The shaft turns a conveyor's drive roller. Positions count from the roller's middle, plus toward the motor.

- Roller hubs: two, bore 15 with a 0.5 mm lead-in at 45° on the inner end, 16 wide, outer faces at ±127. They must turn with the shaft.
- Rails: the shaft passes through 22 mm holes from ±130 to ±170.
- Bearings, 12 x 28 x 8: inner sides at +170 and -171. The second floats 1 mm each way with the shaft.
- Gear motor: hollow shaft of 12 bore, with a flat 5 from its axis. Its mouth is at 182 and it is 33 deep. A fitter must be able to slide it on and off.

Peak torque is 7 N m. The belt pulls sideways with up to 500 N, shared by both hubs. Rooms are dry, at 10 to 40 °C. Sixty shafts are needed a year.

I start from 15.875 mm bright bar in stainless 303 and turn only the ends. The bar stays bare between ±111, and its shoulders locate the hubs. They are only 0.42 mm high, less than the hubs' lead-in, so each hub stops on that slope, 0.06 mm further in than drawn. With 3 mm between hub and rail, that does no harm.

Each hub seat is 15.04 mm, a press fit in the 15 bore. Outside it the shaft drops to 14.6, so a hub slides freely until it reaches its seat.

The bearing seats are 12.01 mm, with shoulders at +170 and -171. Beyond 178.5 the motor end is 11.97, so both the bearing and the gear motor pass over it. A flat is milled 4.9 mm from the axis over the last 28 mm, with 0.1 play to the motor's flat. The tips lie at -180 and +210.

As drawn, the flat starts at 182, level with the motor's mouth, with nothing to spare: cut 0.2 mm short, it stops the motor 0.2 mm short of its place. Before the shaft is made, the flat must be lengthened to 30 mm, so that it starts at 180, still clear of the bearing.

At a hub's face, 250 N x 48 mm bends the 14.6 section to 39 MPa. In the largest round beside the flat, 10.9 mm, 7 N m gives 28 MPa of shear. Both are modest for this steel.

CAD program (OpenSCAD, mm):

```openscad
// Drive shaft.

$fn = 96;

eps = 0.01;

LEAD_IN = 0.5;
RAIL_Y = [398, 698];
RAIL_W = 40;
LANE_W = RAIL_Y[1] - RAIL_Y[0] - RAIL_W;
LANE_OUT = LANE_W / 2 + RAIL_W;
ROLLER_W = 254;
HUB_W = 16;
AXLE_D = 12;
HUB_BORE = 15;
ROLLER_BEARING = [12, 28, 8];
SHAFT_BAR = 15.875;
SHAFT_FLOAT = 1;  // the drive roller's near bearing floats that far each way
FLANGE_T = 12;
GEAR_STUB = 28;
GEAR_FLAT = 1;
GEAR_PLAY = [0.03, 0.1];  // off the stub's diameter and off its flat, so that the gear motor slides on and off

function reversed(points) = [for (i = [len(points) - 1 : -1 : 0]) points[i]];

// The profile of [diameter, end] steps from a shaft's tip inward, each with its lead-in, as far as the bare bar.
function shaft_end(steps) = [
    for (i = [0 : len(steps) - 2])
        let (
            r = steps[i][0] / 2,
            end = steps[i][1],
            shoulder = steps[i + 1][1],
            lead = i > 0 ? min(LEAD_IN, r - steps[i - 1][0] / 2) : LEAD_IN
        )
        each [
            if (lead == LEAD_IN) [r - lead, end],
            [r, end - sign(end) * LEAD_IN],
            [r, shoulder]
        ],
    [steps[len(steps) - 1][0] / 2, steps[len(steps) - 1][1]]
];

SHAFT_TIPS = [-LANE_OUT - 10, LANE_OUT + FLANGE_T + GEAR_STUB];
SHAFT_SHOULDERS = [-LANE_OUT - SHAFT_FLOAT, LANE_OUT];
SHAFT_FLAT = AXLE_D / 2 - GEAR_FLAT - GEAR_PLAY[1];

// Only the bearing's own seat is tight; beyond it the far end steps down for the gear motor.
function drive_shaft_end(side) =
    let (
        tip = SHAFT_TIPS[side > 0 ? 1 : 0],
        shoulder = SHAFT_SHOULDERS[side > 0 ? 1 : 0],
        seats = side > 0
            ? [[AXLE_D - GEAR_PLAY[0], tip], [AXLE_D + 0.01, shoulder + ROLLER_BEARING[2] + LEAD_IN]]
            : [[AXLE_D + 0.01, tip]]
    )
    shaft_end(concat(seats, [
        [HUB_BORE - 0.4, shoulder],
        [HUB_BORE + 0.04, side * ROLLER_W / 2],
        [SHAFT_BAR, side * (ROLLER_W / 2 - HUB_W)]
    ]));

near = SHAFT_TIPS[0];
far = SHAFT_TIPS[1];

module shaft() {
    difference() {
        rotate_extrude()
            polygon(concat(
                [[0, near]],
                drive_shaft_end(-1),
                reversed(drive_shaft_end(1)),
                [[0, far]]
            ));
        translate([SHAFT_FLAT, -AXLE_D, far - GEAR_STUB])
            cube([AXLE_D - SHAFT_FLAT, 2 * AXLE_D, GEAR_STUB + eps]);
    }
}

shaft();
```
